Please design the block at the driven end of a small belt axis; 1,500 a year. Datum: outer end face x = 0, bed z = 0, belt's middle y = 0.

Two 14 mm guide rods lie along x at z = 14 and 64. Beside each, 8.6 mm off its middle, a 7.9 mm steel cone is drawn down by an M3 x 16 screw and wedges it. The pulley shaft crosses at x = 25, z = 39. Its bearings are 16 x 5 at y = 9.4 to 14.4 and 24 x 5 at y = -10.2 to -15.2. The pulley, 21 mm over its flanges, goes in from the -y side. The motor mount sits at y = -17.5 with a 24 x 2.2 spigot and four M3 at ±9, ±13 round the shaft.

Covers on both ends are held by rubber buffers with 3.1 mm stems at y = 10.5, z = 25 and y = -10.5, z = 53. The bed takes nuts for 3 mm T-slots. Belt pull is 215 N. Stay within 40 mm width; a load passes at z = 79.

Rods, belt passage and T-slots all run the same way, so I saw the block from an extruded 35 x 78 section in 6063 and mill the seats, holes and ends. It is 44 mm long. The 17 x 25 chamber clears the pulley and leaves 9 mm walls for the bearings.

From the motor side a 24 mm seat goes 7.3 mm deep: 5 for the bearing, 2.2 for the spigot, 0.1 spare. Behind it the hole narrows to 22 mm. That passes the 21 mm flanges and leaves a 1 mm shoulder for the outer ring. The far 16 mm seat stops nearly 3 mm short of the outside, so the wall stays closed.

Each rod gets an 8 mm bore beside it, 17 mm deep, with the M3 thread below. The upper one enters from above, the lower one from below. The bore breaks into the rod's bore, which is where the cone bears. The buffers' stems press into 3 mm holes, 7.5 mm deep.

The wall behind the cones has no side slot. Each 8 mm bore reaches 12.6 mm from the middle, and the floor of a side slot beside it would lie at 13.3, so 0.7 mm would be left just where the cone pushes outward. A normally tightened M3 pulls with about 2 kN and the cone passes most of that on to the wall; so thin a skin would bulge into the slot. The section therefore leaves out two side slots: the one at z = 71 on the +y side and the one at z = 7 on the -y side. That leaves 4.9 mm of solid wall, and the bed's slots in the underside stay.

The part in CadQuery (millimetres):

```python
"""Drive housing."""

import cadquery as cq

WIDTH, HEIGHT = 35, 78            # the extruded section that the housing is sawn from
MID = HEIGHT / 2                  # height of pulleys and motor
HOUSING_L = 44
DRIVE_AXIS = 25                   # drive pulley, from the drive housing's outer face
MOUTH, LIP, SLOT_W, SLOT_D, SLOT_FLOOR = 3.2, 1.2, 7, 4.2, 3
SIDE_SLOTS = (7, 19)              # on the +y side from the underside, and the second again from the top; the -y side is the same, turned half round
TOP_SLOTS = 10                    # either side of the middle
BAND_W, BAND_D = 13, 0.3          # shallow band along the sides
CHAMBER_W, CHAMBER_H = 17, 25
CHAMBER_TOP, CHAMBER_SIDE = 13, 16   # its flats between the bevelled corners
WALL = (WIDTH - CHAMBER_W) / 2    # beside the chamber
RAW_BORE = 13                     # extruded, bored later to the rod
ROD_D, ROD_PITCH = 14, 50
ROD_Z = (MID - ROD_PITCH / 2, MID + ROD_PITCH / 2)
LOCK_Y, LOCK_X = 8.6, HOUSING_L / 2   # cross screw M3 beside the rod; it draws a cone down between rod and housing
LOCK_BORE, LOCK_DEPTH, LOCK_PORT = 8, 17, 25   # the cone's bore, and the thread below it
BUFFER_Y, BUFFER_Z = 10.5, 14     # buffers at two opposite corners, from the middle
PORT_D, PORT_L = 3, 7.5
SHAFT_Y = 14                      # far end, from the axis' middle
MAIN_D = 24
MAIN_Y = 10.2
WELL_D = 22                       # way for the pulley through the housing's wall
WELL_X, WELL_Z = 9, 13            # four M3 round it


def slot(across, edge, inward):
    """The outline of one T-slot: its middle along the edge, the edge, and the way in."""
    half = [(-MOUTH / 2, 0), (-MOUTH / 2, LIP), (-SLOT_W / 2, LIP), (-SLOT_FLOOR / 2, SLOT_D)]
    return [(across + a, edge + inward * d) for a, d in half + [(-a, d) for a, d in reversed(half)]]


def profile_outline():
    """Outline of the profile, seen along the axis: (y, z)."""
    w = WIDTH / 2
    side = []
    for z in SIDE_SLOTS:
        side += slot(z, w, -1)
    side += [(MID - BAND_W / 2, w), (MID - BAND_W / 2, w - BAND_D), (MID + BAND_W / 2, w - BAND_D), (MID + BAND_W / 2, w)]
    side += slot(HEIGHT - SIDE_SLOTS[1], w, -1)   # no slot above it: the cone bears on the wall there
    right = [(y, z) for z, y in side]
    top = [(-y, z) for y, z in slot(-TOP_SLOTS, HEIGHT, -1) + slot(TOP_SLOTS, HEIGHT, -1)]
    half = [(w, 0)] + right + [(w, HEIGHT)] + top
    return half + [(-y, HEIGHT - z) for y, z in half]


def chamber_outline():
    w, h, t, s = CHAMBER_W / 2, CHAMBER_H / 2, CHAMBER_TOP / 2, CHAMBER_SIDE / 2
    quarter = [(w, -s), (w, s), (t, h), (-t, h), (-w, s), (-w, -s), (-t, -h), (t, -h)]
    return [(y, MID + z) for y, z in quarter]


def profile(length):
    return (
        cq.Workplane("YZ")
        .polyline(profile_outline()).close()
        .polyline(chamber_outline()).close()
        .pushPoints([(0, z) for z in ROD_Z]).circle(RAW_BORE / 2)
        .extrude(length)
    )


def housing():
    """The sawn block with bores for the rods, their cross screws, and holes for the buffers."""
    body = (
        profile(HOUSING_L)
        .copyWorkplane(cq.Workplane("YZ"))
        .pushPoints([(0, z) for z in ROD_Z]).circle(ROD_D / 2).cutBlind(HOUSING_L)
        .copyWorkplane(cq.Workplane("XY", origin=(0, 0, HEIGHT)))
        .pushPoints([(LOCK_X, LOCK_Y)]).cboreHole(3, LOCK_BORE, LOCK_DEPTH, LOCK_PORT)   # M3
        .copyWorkplane(cq.Workplane("YX"))
        .pushPoints([(-LOCK_Y, LOCK_X)]).cboreHole(3, LOCK_BORE, LOCK_DEPTH, LOCK_PORT)
    )
    return buffer_ports(body, HOUSING_L, MID)


def buffer_ports(body, length, middle):
    """Holes for the buffers' stems in both ends, about the axis' middle."""
    places = [(side * BUFFER_Y, middle - side * BUFFER_Z) for side in (-1, 1)]
    for x, way in ((0, 1), (length, -1)):
        body = (
            body.copyWorkplane(cq.Workplane("YZ", origin=(x, 0, 0)))
            .pushPoints(places).circle(PORT_D / 2).cutBlind(way * PORT_L)
        )
    return body


def across(x, y, z=MID):
    """A workplane at a side wall, from which holes go toward +y."""
    return cq.Workplane("XZ", origin=(x, y, z))


result = (
    housing()
    # seat of the bearing 6802 and the mount's spigot, and the well behind it
    .copyWorkplane(across(DRIVE_AXIS, -WIDTH / 2))
    .pushPoints([(0, 0)]).cboreHole(WELL_D, MAIN_D, WIDTH / 2 - MAIN_Y, WALL + 5)
    # seat of the bearing 688
    .copyWorkplane(across(DRIVE_AXIS, 0))
    .circle(8).cutBlind(-(SHAFT_Y + 0.5))
    # M3
    .copyWorkplane(across(DRIVE_AXIS, -WIDTH / 2))
    .rarray(2 * WELL_X, 2 * WELL_Z, 2, 2).hole(3, 7.5)
)
```
